Lower housing half of a model railway point motor, used indoors. Datum: x from mid-depth, y from the wiring end, z = 0 at the joint with the upper half.

- Shafts lie along x in z = 0. Journals of 1.6 mm at y 18, 25.05 and 32.1, shoulders at x −17.65 and −9.85; one at y 10, shoulders at −17.65 and 17.45.
- Arm: 2.4 mm journal at y 44.4, shoulders at x 14.25 and 17.55. Its pin leaves the front (x 20) at y 14.1 to 19.5 and must stop 7.25 mm off centre, with 12 N.
- Motor: 24.4 mm diameter, y 39.15, x −8.2 to 10.1; 6 mm front boss to x −9.6.
- Sliding wire support on the front: shoe 19.8 mm wide, x 20.4 to 22; 1 mm clicks, tooth at y 38.5 to 53.5.
- Circuit board: x 10.7 to 12.3, 24.8 wide; a 22 mm neck leaves at y 0. Each long edge has a notch at y 29.5, 2 mm wide and 1.4 mm deep.
- Upper half's 2.2 mm screws enter 8.5 mm at (15.8, 3.9), (−13.2, 3.9) and (±15.8, 49.7). Its two locating pegs, 1.45 mm in diameter at the joint and 1.2 mm at the tip, enter 3.5 mm at (17.85, 1.75) and (−17.7, 52.1).
- Mounts on z −20 or y 54.5 with 3 mm screws.
- 40,000 a year.

The shafts lie in the joint, so this half needs only open half sockets, which a plain mould forms. I make it in ABS, 1.8 mm thick at front and back and 1.6 mm at the side. Sockets have 0.1 mm of play and flare at the joint, so shafts find their place from above. An inner wall at x −9.7 to −8.4 carries the front ends of the three short shafts.

The pin's slot is 14.5 mm long in all, and its end is the stop. Screw bosses have 1.8 mm pilots, 11 mm deep, and run into the nearest walls.

To mount on z −20, two skirts carry feet 1.6 mm thick with open slots 3.2 mm wide; half the end flange does the same for y 54.5. A foot would normally need a side core. Here the wall leans outward by 1°, so the mould half that forms the inside also forms the foot's upper face and the sliding support's groove.

CAD program (CadQuery, mm):

```python
"""Foot half. Hangs below the seam and takes the four screws."""

import math
import cadquery as cq

CASE_DEPTH = 40
CASE_HEIGHT = 54.5
CASE_WIDTH = 28.5
WING_SPAN = 40
FRONT = CASE_DEPTH / 2
SIDE = CASE_WIDTH / 2
SEAM = WING_SPAN / 2  # above the floor
DRAFT = 1
CORNER_R = 2
EDGE_R = 1.5
BLEND_R = 0.5  # at the roots of wings and feet, and on the corners of slots and rails
WALL = 1.8
SIDE_WALL = 1.6
FLANGE = 2
CORE_DRAFT = 0.6
INSIDE_R = 0.8
ROOM = SIDE - SIDE_WALL
WING_ROOT = 2.5  # thickness at the seam, before draft
WING_SLOT_X = 13.8
WING_SLOT_W = 3.1
WING_SLOT_DEPTH = 4.2
SKIRT_ROOT = 2.5
SKIRT_START = 2.6
FOOT_END = 20.3
FOOT_REACH = 25.2
FOOT_T = 1.6
FOOT_R = 1.2
FOOT_SLOT_W = 3.2
FOOT_SLOT_X = 22.7
FOOT_SLOT_Y = 11.6
RAIL_START = 28.4
RAIL_OUTER = 11.55
RAIL_GROOVE = 10
RAIL_LIP = 8.6
RAIL_BED = FRONT + 0.05  # the wall between the rails stands a little proud
RAIL_UNDER = 22
RAIL_FACE = 23.15
SLOT_LENGTH = 14.5
SLOT_START = 13.95
SLOT_END = 19.75
SCREW_X = 15.8
SCREW_LOW = 3.9
SCREW_HIGH = 49.7
SCREW_X_INSET = -13.2  # clears the stem wheel
SCREWS = [(SCREW_X, SCREW_LOW), (SCREW_X_INSET, SCREW_LOW), (SCREW_X, SCREW_HIGH), (-SCREW_X, SCREW_HIGH)]
BOSS_R = 2.2
SCREW_PILOT = 1.8
CORNER_HOLES = [(17.85, 1.75), (-17.7, 52.1), (17.7, 52.1), (13.9, 52.1)]  # they core out the corners
PEGS = CORNER_HOLES[:2]  # two of them take the pegs that locate the halves
PEG_D = 1.45
PEG_PLAY = 0.05
CORED_DEPTH = 11
LEAD_IN = 0.3
SOCKET_FLARE = 35  # from the seam
MODULE = 0.3
PINION_TEETH = 11
WHEEL_TEETH = 36
SLOW_MODULE = 0.4  # of the last two gear meshes, which carry 5 and 11 N at stall; MODULE is that of the others
THIRD_TEETH = 10
STEM_WHEEL_TEETH = 30
STEM_TEETH = 12
SECTOR_TEETH = 160
CENTRES = MODULE * (PINION_TEETH + WHEEL_TEETH) / 2
STEM_Y = 10
THIRD_Y = STEM_Y + SLOW_MODULE * (THIRD_TEETH + STEM_WHEEL_TEETH) / 2
GEAR_Y = [THIRD_Y + k * CENTRES for k in (2, 1, 0)]
MOTOR_Y = THIRD_Y + 3 * CENTRES
PIVOT_Y = STEM_Y + SLOW_MODULE * (STEM_TEETH + SECTOR_TEETH) / 2
STUB_D = 1.6
SOCKET_PLAY = 0.1  # on the diameters of the stubs and of the motor's bosses
BACK_PAD = -17.8
FRONT_PAD = 17.7
PAD_W = 3.6
SOCKET_END = FRONT - 0.9
INNER_WALL = (-9.7, -8.4)
INNER_WALL_START = 14
PIVOT_WALL = (12.55, 14.1)
PIVOT_WALL_START = 41.6
FRONT_GUIDE_Y = (20, 22.2)  # the arm's plate runs between two guides, which take its twist and the push of a screwdriver on the pin
REAR_GUIDE_X, REAR_GUIDE_Y = (13, 14.5), (15, 21)
RIB_T = 1.2
CRADLE_X = (-3, 5.5)
CRADLE_TOP, CRADLE_L = 7, 23
GROOVE_Y, GROOVE_L, GROOVE_H = 29.5, 5, 1.4
KEY_W = 1.8  # a key across either groove stands in a notch of the board, and takes the push and pull of wiring
BOARD_PLAY = 0.1  # on either face of the board and either flank of a key
EDGE_PLAY = 0.2  # at the edges of the board
CRADLE_PLAY = 0.5  # on the can's diameter: the motor hangs between its boss and the board, so its pins carry no load
MOTOR_D = 24.4
MOTOR_L = 18.3
MOTOR_BOSS_D = 6
MOTOR_SEAT_H = 0.6
PIVOT_D = 2.4
BAR_Y = 43
LEAF_TIP = 4
LEAF_SLIT = 1
TOOTH_Z = 5.5
TOOTH_LAND = 0.2
CLICK_PITCH, CLICK_DEPTH = 1, 0.25
FULCRUM_DOWN, FULCRUM_UP = 10, 5  # to its first and last click
BOARD_T = 1.6
BOARD_X = 12.3  # its front face
BOARD_BACK = BOARD_X - BOARD_T
NECK_HALF = 11
MOTOR_X = BOARD_BACK - MOTOR_SEAT_H - MOTOR_L  # its front face


def tan(angle):
    return math.tan(math.radians(angle))


def area(x0, x1, y0, y1, radius=0):
    """A rectangle between its edges."""
    sketch = cq.Sketch().push([((x0 + x1) / 2, (y0 + y1) / 2)]).rect(x1 - x0, y1 - y0).reset()
    if radius:
        sketch = sketch.vertices().fillet(radius).reset()
    return sketch


def cones(points, radius, tip_radius, height):
    """Cones that stand on the seam."""
    cone = cq.Solid.makeCone(radius, tip_radius, height)
    return cq.Workplane("XY").pushPoints(points).eachpoint(lambda loc: cone.moved(loc))


def cored_holes(points, diameter, depth):
    """Holes that narrow away from the seam."""
    return cones(points, diameter / 2, diameter / 2 - depth * tan(CORE_DRAFT), depth)


def drafted(x0, x1, y0, y1, height, draft=DRAFT):
    """A block that stands on the seam and narrows away from it."""
    return cq.Workplane("XY").placeSketch(area(x0, x1, y0, y1)).extrude(height, taper=draft)


def widening(x0, x1, y0, y1, z0, z1, radius=0):
    """A wall in the hollow, which widens away from the seam."""
    grow = (z1 - z0) * tan(CORE_DRAFT)
    near = area(x0, x1, y0, y1, radius)
    far = area(x0 - grow, x1 + grow, y0 - grow, y1 + grow, radius + grow if radius else 0)
    return (
        cq.Workplane("XY", origin=(0, 0, z0))
        .placeSketch(near, far.moved(cq.Location(cq.Vector(0, 0, z1 - z0))))
        .loft()
    )


def funnel(x0, x1, y0, y1):
    """The lead-in round a gap that opens on the seam."""
    return drafted(x0 - LEAD_IN, x1 + LEAD_IN, y0 - LEAD_IN, y1 + LEAD_IN, LEAD_IN, 45)


def along_case(points, y0, y1):
    """A section (x, height) run along the case from y0 to y1, its ends drafted like the walls."""
    return (
        cq.Workplane("XZ")
        .polyline(points)
        .close()
        .extrude(-CASE_HEIGHT - 1)
        .intersect(drafted(-CASE_DEPTH, CASE_DEPTH, y0, y1, SEAM + 1))
    )


def vee(depth):
    """The section of the fulcrum's tooth and of its notches: flanks at 45 degrees, from a land on the origin toward +X."""
    return [(0, -TOOTH_LAND / 2), (depth, -TOOTH_LAND / 2 - depth), (depth, TOOTH_LAND / 2 + depth), (0, TOOTH_LAND / 2)]


def rail():
    """The bed between the rails leans outward, so that the groove leaves the mould toward the seam."""
    inside = FRONT - WALL / 2
    section = [(inside, 0), (RAIL_BED, 0), (RAIL_BED + RAIL_GROOVE * tan(DRAFT), RAIL_GROOVE), (RAIL_UNDER, RAIL_GROOVE), (RAIL_UNDER, RAIL_LIP),
               (RAIL_FACE, RAIL_LIP), (RAIL_FACE, RAIL_OUTER), (inside, RAIL_OUTER)]
    return along_case(section, RAIL_START, CASE_HEIGHT).faces(">X").edges(">Z or <Y").fillet(BLEND_R)


def shell_skin():
    """The outside that both halves share, standing on the seam: body, wing and rail."""
    plan = area(-FRONT, FRONT, 0, CASE_HEIGHT).vertices("<Y").fillet(CORNER_R).reset()
    slots = (
        cq.Workplane("XZ", origin=(0, CASE_HEIGHT, 0))
        .pushPoints([(-WING_SLOT_X, SEAM), (WING_SLOT_X, SEAM)])
        .slot2D(2 * WING_SLOT_DEPTH, WING_SLOT_W, 90)
        .extrude(WING_ROOT)
    )
    skin = (
        cq.Workplane("XY")
        .placeSketch(plan)
        .extrude(SIDE, taper=DRAFT)
        .faces(">Z")
        .edges("not >Y")
        .fillet(EDGE_R)
        .union(drafted(-FRONT, FRONT, CASE_HEIGHT - WING_ROOT, CASE_HEIGHT, SEAM))
        .cut(slots)
        .faces(">Z")
        .edges("|Y exc (<X or >X)")
        .fillet(BLEND_R)
    )
    root = CASE_HEIGHT - WING_ROOT + SIDE * tan(DRAFT)
    corners = [(root - 2 * BLEND_R, SIDE), (root, SIDE), (root + 2 * BLEND_R * tan(DRAFT), SIDE + 2 * BLEND_R), (root + 1, SIDE - 1)]
    blend = (
        cq.Sketch()
        .polygon([*corners, corners[0]])
        .reset()
        .vertices(cq.selectors.NearestToPointSelector((root, SIDE, 0)))
        .fillet(BLEND_R)
        .reset()
    )
    skin = skin.union(cq.Workplane("YZ").placeSketch(blend).extrude(FRONT - EDGE_R - BLEND_R, both=True))
    skin = skin.union(rail())
    # Notches for the fulcrum's tooth, leaning with the bed
    height = LEAF_TIP + LEAF_SLIT / 2
    section = cq.Wire.makePolygon([cq.Vector(x, y, 0) for x, y in vee(CLICK_DEPTH + TOOTH_LAND / 2)], close=True)
    notch = cq.Solid.extrudeLinear(section, [], cq.Vector(height * tan(DRAFT), 0, height))
    notches = (
        cq.Workplane("XY")
        .pushPoints([(RAIL_BED - CLICK_DEPTH, BAR_Y + TOOTH_Z + k * CLICK_PITCH) for k in range(-FULCRUM_DOWN, FULCRUM_UP + 1)])
        .eachpoint(lambda loc: notch.moved(loc))
    )
    return skin.cut(notches)


def board_seat():
    """Two ribs on the side wall make a groove for the board's edge, and a key lies across it"""
    back, front = BOARD_BACK - BOARD_PLAY, BOARD_X + BOARD_PLAY

    def block(*edges):
        return cq.Workplane("XY", origin=(0, 0, ROOM - GROOVE_H)).placeSketch(area(*edges)).extrude(GROOVE_H)

    return (
        block(back - RIB_T, front + RIB_T, GROOVE_Y - GROOVE_L / 2, GROOVE_Y + GROOVE_L / 2)
        .cut(block(back, front, GROOVE_Y - GROOVE_L, GROOVE_Y + GROOVE_L))
        .union(block(back, front, GROOVE_Y - KEY_W / 2, GROOVE_Y + KEY_W / 2))
        .faces("<Z")
        .edges(cq.selectors.BoxSelector((back - BOARD_PLAY, 0, 0), (front + BOARD_PLAY, CASE_HEIGHT, SEAM)))
        .chamfer(LEAD_IN)
    )


def shell_room():
    """The hollow that both halves share, with its walls, ribs, sockets and slots"""
    x_in, y_in, within = FRONT - WALL, CASE_HEIGHT - FLANGE, 3
    room = drafted(-x_in, x_in, WALL, y_in, ROOM, CORE_DRAFT).edges("not <Z").fillet(INSIDE_R)
    walls = [
        (*INNER_WALL, INNER_WALL_START, CASE_HEIGHT),
        (*PIVOT_WALL, PIVOT_WALL_START, CASE_HEIGHT),
        # Screw bosses run into the nearest walls.
        (SCREW_X - BOSS_R, FRONT + within, -within, SCREW_LOW + BOSS_R, BOSS_R),
        (SCREW_X_INSET - BOSS_R, SCREW_X_INSET + BOSS_R, -within, SCREW_LOW + BOSS_R, BOSS_R - 0.2),
        (PIVOT_WALL[0], FRONT, SCREW_HIGH - BOSS_R, CASE_HEIGHT),
        (-FRONT - within, BOSS_R - SCREW_X, SCREW_HIGH - BOSS_R, CASE_HEIGHT + within, BOSS_R),
        # Pads deepen the sockets in the outer walls.
        *[(-FRONT, BACK_PAD, y - PAD_W / 2, y + PAD_W / 2) for y in (*GEAR_Y, STEM_Y)],
        (FRONT_PAD, FRONT, STEM_Y - PAD_W / 2, STEM_Y + PAD_W / 2),
        (FRONT_PAD, FRONT, PIVOT_WALL_START, CASE_HEIGHT),
        # Guides for the arm
        (FRONT_PAD, FRONT, *FRONT_GUIDE_Y),
        (*REAR_GUIDE_X, *REAR_GUIDE_Y),
    ]
    for x0, x1, y0, y1, *radius in walls:
        room = room.cut(widening(x0, x1, y0, y1, 0, SIDE, *radius))
    # Motor cradles
    for x in CRADLE_X:
        room = room.cut(widening(x - RIB_T / 2, x + RIB_T / 2, MOTOR_Y - CRADLE_L / 2, MOTOR_Y + CRADLE_L / 2, CRADLE_TOP, ROOM))
    room = room.union(cq.Workplane("YZ", origin=(MOTOR_X, MOTOR_Y, 0)).circle((MOTOR_D + CRADLE_PLAY) / 2).extrude(MOTOR_L))
    room = room.cut(board_seat())
    # Half sockets, flared at the seam
    sockets = [(y, STUB_D, -SOCKET_END, INNER_WALL[1] + 1) for y in GEAR_Y]
    sockets += [(STEM_Y, STUB_D, -SOCKET_END, SOCKET_END), (PIVOT_Y, PIVOT_D, BOARD_X, SOCKET_END), (MOTOR_Y, MOTOR_BOSS_D, INNER_WALL[0] - 1, INNER_WALL[1] + 1)]
    for y, diameter, x0, x1 in sockets:
        radius = (diameter + SOCKET_PLAY) / 2
        mouth = radius + LEAD_IN
        room = room.union(
            cq.Workplane("YZ", origin=(x0, y, 0))
            .circle(radius)
            .extrude(x1 - x0)
            .polyline([(-mouth, 0), (mouth, 0), (0, mouth * tan(SOCKET_FLARE))])
            .close()
            .extrude(x1 - x0)
        )
    # Slots for the board's neck and the output pin
    lean = NECK_HALF * tan(CORE_DRAFT) + BOARD_PLAY
    room = room.union(drafted(BOARD_BACK - lean, BOARD_X + lean, -1, WALL + 1, NECK_HALF + EDGE_PLAY, CORE_DRAFT))
    room = room.union(drafted(x_in - 1, FRONT + 1, SLOT_START, SLOT_END, SLOT_LENGTH / 2, CORE_DRAFT))
    # Lead-ins for the gears, the motor with the board, the board's neck, and the arm at its pivot and between its guides
    return (
        room.union(funnel(BACK_PAD, INNER_WALL[0], STEM_Y - PAD_W / 2, MOTOR_Y + MOTOR_BOSS_D))
        .union(funnel(INNER_WALL[1], PIVOT_WALL[0], REAR_GUIDE_Y[1] + 1, y_in - INSIDE_R - LEAD_IN))
        .union(funnel(BOARD_BACK - lean, BOARD_X + lean, -1, WALL + 1))
        .union(funnel(PIVOT_WALL[1], FRONT_PAD, PIVOT_WALL_START, SCREW_HIGH - BOSS_R))
        .union(funnel(REAR_GUIDE_X[1], FRONT_PAD, STEM_Y - PAD_W / 2, FRONT_GUIDE_Y[1]))
    )


def foot_skin():
    """The foot half's outside, standing on the seam with its feet in the air."""
    sole = SEAM - FOOT_T
    # Over the foot the wall leans outward, so that the foot needs no side core.
    inside = FRONT - WALL / 2
    root = FRONT + sole * tan(DRAFT)
    section = [(inside, 0), (FRONT, 0), (root, sole), (FOOT_REACH, sole), (FOOT_REACH, SEAM), (inside, SEAM)]
    slot = (
        cq.Workplane("XY", origin=(FOOT_REACH, FOOT_SLOT_Y, sole))
        .slot2D(2 * (FOOT_REACH - FOOT_SLOT_X) + FOOT_SLOT_W, FOOT_SLOT_W)
        .extrude(FOOT_T)
    )
    foot = (
        along_case(section, SKIRT_START, FOOT_END)
        .faces(">X")
        .edges("<Y or >Y")
        .fillet(FOOT_R)
        .edges(cq.selectors.NearestToPointSelector((root, FOOT_SLOT_Y, sole)))
        .fillet(BLEND_R)
        .cut(slot)
        .edges("|Z and >X")
        .fillet(BLEND_R)
        .union(drafted(FRONT - SKIRT_ROOT, FRONT, SKIRT_START, CASE_HEIGHT, SEAM))
        .mirror("YZ", union=True)
    )
    return shell_skin().union(foot)


half = (
    foot_skin()
    .cut(shell_room())
    .cut(cored_holes(SCREWS, SCREW_PILOT, CORED_DEPTH))
    .cut(cones(SCREWS, SCREW_PILOT / 2 + LEAD_IN, 0, SCREW_PILOT / 2 + LEAD_IN))
    .cut(cored_holes(CORNER_HOLES, PEG_D + PEG_PLAY, CORED_DEPTH))
    .cut(cones(PEGS, PEG_D / 2 + LEAD_IN, 0, PEG_D / 2 + LEAD_IN))
    .mirror("XY")
)

result = half
```
